- Gives a drawer's front its face, in a room of dark red-brown furniture with flame-figured fronts.
- Datum: the middle of the front's lower inside edge, 20 mm behind its face.
- It covers a flat wooden core 326.4 mm wide and 59.2 high, whose grain runs sideways.
- The drawer has 0.8 mm of room at each side.
- A keyhole rim is let in flush, 1.5 mm deep, its round end centred 43.2 mm up. The rim is 10.4 mm across there, 8.4 mm below, and 17.4 tall.
- Two knobs, 112 mm either side and 29.6 up, pass 11.8 mm spigots into the core; their feet are 30 mm across.
- Heated rooms; wood may move 0.7% across its grain in a year.
- 120 a year.

Flame figure shows best with the grain upright, and that is the trouble: a solid front cut so would change by 326 x 0.7% = 2.3 mm in width, and the drawer has only 1.6 mm in all. So the figure comes as a thin sheet, 1 mm of flame mahogany, glued all over to a core that holds it still.

The sheet is cut oversize, pressed on, and then trimmed flush, so its edges match the core's exactly. The holes are cut after that too, through both layers at once, and can't be out of line.

The rim's seat is deeper than the sheet, so the opening here follows the rim's outline with 0.1 mm of room. The knob holes are 12 mm across, and the knobs' feet hide their edges. Stain and varnish finish it.

The part in CadQuery (millimetres):

```python
"""Veneer. Flame mahogany, its grain upright; the origin lies at the middle of the drawer front's lower inside edge, 20 mm behind the veneer's face."""

import cadquery as cq

CASE_W = 420
POST = 46
OPENING_H = 60
OPENING_W = CASE_W - 2 * POST
FIT = 0.2
DRAWER_GAP = 0.8
DRAWER_W, DRAWER_H = OPENING_W - 2 * DRAWER_GAP, OPENING_H - DRAWER_GAP
FRONT_T = 20
VENEER_T = 1
KNOB_X = 112
SPIGOT_D = 12
KEYHOLE_D, KEYHOLE_W, KEYHOLE_DROP, KEYHOLE_R, RIM_WALL, SELVAGE = 7, 5, 10.5, 1.6, 1.7, 16
KEY_Z = DRAWER_H - SELVAGE


def keyhole(wall=0):
    """The keyhole about the key's pin, or the outline that lies a wall's thickness round it."""
    return (
        cq.Sketch()
        .push([(0, -KEYHOLE_DROP / 2)])
        .rect(KEYHOLE_W + 2 * wall, KEYHOLE_DROP + 2 * wall)
        .reset()
        .vertices()
        .fillet(KEYHOLE_R + wall)
        .reset()
        .circle(KEYHOLE_D / 2 + wall)
        .clean()
    )


rim_seat = (
    cq.Workplane("XZ", origin=(0, -FRONT_T, KEY_Z))
    .placeSketch(keyhole(RIM_WALL + FIT / 2))
    .extrude(-VENEER_T)
)

result = (
    cq.Workplane("XZ", origin=(0, -FRONT_T, DRAWER_H / 2))
    .rect(DRAWER_W, DRAWER_H)
    .pushPoints([(s * KNOB_X, 0) for s in (-1, 1)])
    .circle(SPIGOT_D / 2)
    .extrude(-VENEER_T)
    .cut(rim_seat)
)
```
